The user locks a lamp's ball head with this grip, turning it to about 0.4 N m with finger and thumb. It drives a bought M4 × 16 hexagon screw, 7 mm across flats with a head 2.8 mm high, that runs square into the side of a round head of 27 mm diameter. Tightened, the screw's tip lies 6.5 mm from the head's axis, so the underside of the screw's head is 22.5 mm out. The grip has to clear the round head by a few millimetres at that point. It must never slip on the screw or come off. Indoor use, 50,000 a year.

At 0.4 N m a small round knob slips in dry fingers, so I give it two wings with a span of 21 mm. With the fingers about 18 mm apart, each pushes with some 22 N.

The wings are 4 mm thick and 12 mm long with well-rounded corners. A round boss in the middle, 11.8 mm across at its foot, holds the screw. I mould the knob over the screw's head: the hexagon carries the torque, and plastic on both sides of the head keeps it from pulling out. There is 1.6 mm of wall outside the hexagon's corners.

The knob begins 17 mm from the head's axis when tight, 3.5 mm clear of the 13.5 mm radius. That puts the screw's head 5.5 mm inside the boss, with 2.7 mm of plastic above it.

PA6-GF30 is stiff enough for the thin wings and grips the steel firmly.

The part in FreeCAD (millimetres):

```python
"""Wing knob. Its origin is the middle of its inner face, 17 mm from the head's axis when tight; +z points away from the head."""

import math

import FreeCAD as App
import Part
from FreeCAD import Vector

DRAFT = 0.6
M4_AF = 7
WING_X = 17
WING_L = 12
WING_SPAN = 21
WEDGE_X = (1, 6.5)
WING_SCREW_L = 16

Z = Vector(0, 0, 1)


def make_hex_screw(long):
    r = M4_AF / 2 / math.cos(math.pi / 6)
    corners = [Vector(r * math.cos(i * math.pi / 3), r * math.sin(i * math.pi / 3), 0) for i in range(6)]
    head = Part.Face(Part.makePolygon(corners + corners[:1])).extrude(Vector(0, 0, 2.8))
    shank = Part.makeCylinder(2, long, Vector(0, 0, -long))
    return head.fuse(shank)


# wings: a drafted bar with a half cone at each end
bottom_r = 2
top_r = bottom_r - WING_L * math.tan(math.radians(2 * DRAFT))
end_x = WING_SPAN / 2 - bottom_r
section = [
    Vector(-end_x, -bottom_r, 0),
    Vector(-end_x, bottom_r, 0),
    Vector(-end_x, top_r, WING_L),
    Vector(-end_x, -top_r, WING_L),
]
bar = Part.Face(Part.makePolygon(section + section[:1])).extrude(Vector(2 * end_x, 0, 0))
half_cone = Part.makeCone(bottom_r, top_r, WING_L, Vector(0, 0, 0), Z, 180)
right_end = half_cone.rotated(Vector(0, 0, 0), Z, -90).translated(Vector(end_x, 0, 0))
left_end = half_cone.rotated(Vector(0, 0, 0), Z, 90).translated(Vector(-end_x, 0, 0))
wings = bar.multiFuse([right_end, left_end]).removeSplitter()

outline = Part.makeBox(WING_SPAN + 1, 8, 2 * WING_L, Vector(-(WING_SPAN + 1) / 2, -4, -WING_L))
y_edges = [e for e in outline.Edges if abs(e.Vertexes[0].Y - e.Vertexes[1].Y) > 1]
outline = outline.makeFillet(4, y_edges)

hub = Part.makeCone(5.9, 5.5, WING_L - 1)
screw = make_hex_screw(WING_SCREW_L).translated(Vector(0, 0, WEDGE_X[1] + WING_SCREW_L - WING_X))

knob = wings.common(outline).fuse(hub).cut(screw).removeSplitter()  # moulded over the screw's head

result = knob
Part.show(result)
```
